This short shaft carries the cam that closes a circuit breaker, 10,000 times. Datum is the cam's middle, positive to the front.

- Needle bearings for an 18 mm journal, 12 long, are centred at -32 and +32. Their housings leave 52 between them.
- Cam, ratchet, switch cam and spacers fill that space; the first three have 19.1 hexagon bores.
- Behind, a gear wheel with a 15.5 hexagon bore sits from -38.5 to -56.5 and must be clamped endways.
- A spring pushes on the wheel's crank pin with 2.5 kN, at -71.6.
- In front, a sheet flag 2.3 thick, its bore 10.1 with flats 8.1 apart, starts at 51.5.

The cam's roller presses with 7 kN at 0, and charging takes 45 N m. Greased, indoors, 500 a year.

Hexagon bar of 19.05 drives the three cams without keys, so it stays as drawn over 51.6 in the middle, and its corners are the shoulders between the bearing housings. Both ends are turned to 18. The needles run straight on the steel, so it is 16MnCr5, case-hardened, with ground journals.

The wheel's seat is milled to a 15.45 hexagon. Its corners measure 17.8, so they pass through the needles at assembly. This is the most stressed place: 2,500 N x 33 / 384 mm³ = 215 MPa in bending where the seat begins. Under the cam, 7 kN bends the larger hexagon at about 160 MPa.

The rear end stops 0.2 inside the wheel's hub and is tapped M6, so a bolt and washer clamp the wheel. In front, two flats 8 apart turn the flag, and an M4 thread holds it. Overall length is 110.

The model, in CadQuery:

```python
"""Cam shaft. Hexagon bar; the needles run on its hardened and ground journals, and a bolt clamps the wheel. z = 0 is the middle of the cam."""

from math import sqrt
import cadquery as cq

T2 = 2.28
T5 = 4.76
HEX_BAR = 19.05
THREAD_PITCH = {3: 0.5, 4: 0.7, 5: 0.8, 6: 1, 8: 1.25, 10: 1.5, 12: 1.75, 16: 2}
RUN = 0.05
FLOAT = 0.2
FRAME_FRONT = -245
END_FACE = FRAME_FRONT - T5
PILLAR_LONG = 60
BACK_Y = END_FACE - PILLAR_LONG
BAY_BACK = BACK_Y - T5
BAY_FRONT = BAY_BACK - PILLAR_LONG
BAY_MID = (BAY_BACK + BAY_FRONT) / 2
WHEEL_Y = -296
WHEEL_WIDE = 10
WHEEL_HUB = (25, 8)
CHARGE_FLAG_Y = -396
CAM_HEX = HEX_BAR
WHEEL_HEX = 15.5
JOURNAL_D = 18
BUSH_FLANGE = 4


def level(z):
    return cq.Workplane("XY", origin=(0, 0, z))


def across_corners(flats):
    return 2 * flats / sqrt(3)


def tapped(size, depth, face):
    """Cutter for a tapped hole, down from a workplane that faces out of the part."""
    thread = face.circle(size / 2).extrude(-depth, combine=False)
    drill = round(size - THREAD_PITCH[size], 1)
    return thread.union(
        face.circle(drill / 2).extrude(-(depth + 3 * THREAD_PITCH[size]), combine=False)
    )


BETWEEN_BUSHES = PILLAR_LONG - 2 * (BUSH_FLANGE + FLOAT)
FLAG_SEAT = (10, 8)  # diameter and flats

WHEEL_SEAT = (BAY_MID - WHEEL_Y - WHEEL_HUB[1] + FLOAT, BAY_MID - WHEEL_Y + WHEEL_WIDE)

(tail, shoulder), flag = WHEEL_SEAT, BAY_MID - CHARGE_FLAG_Y
end = flag + T2 - FLOAT

# Journals and cam
shaft = level(tail).circle(JOURNAL_D / 2).extrude(end - tail).edges("%CIRCLE").chamfer(0.5)
cam = cq.Workplane("XY").polygon(6, across_corners(CAM_HEX)).extrude(BETWEEN_BUSHES / 2, both=True)
shaft = shaft.union(cam)

# Wheel seat
wheel_scrap = (
    level(tail)
    .circle(30)
    .polygon(6, across_corners(WHEEL_HEX - RUN))
    .extrude(shoulder - tail)
)
shaft = shaft.cut(wheel_scrap).cut(tapped(6, 12, cq.Workplane("YX", origin=(0, 0, tail))))

# Flag seat
diameter, flats = FLAG_SEAT
flatted = (
    level(flag)
    .circle(diameter / 2)
    .extrude(T2)
    .intersect(level(flag).rect(flats, 2 * diameter).extrude(T2))
)
flag_scrap = level(flag).circle(30).extrude(T2).cut(flatted)
shaft = shaft.cut(flag_scrap).cut(tapped(4, 8, level(end)))

result = shaft
```
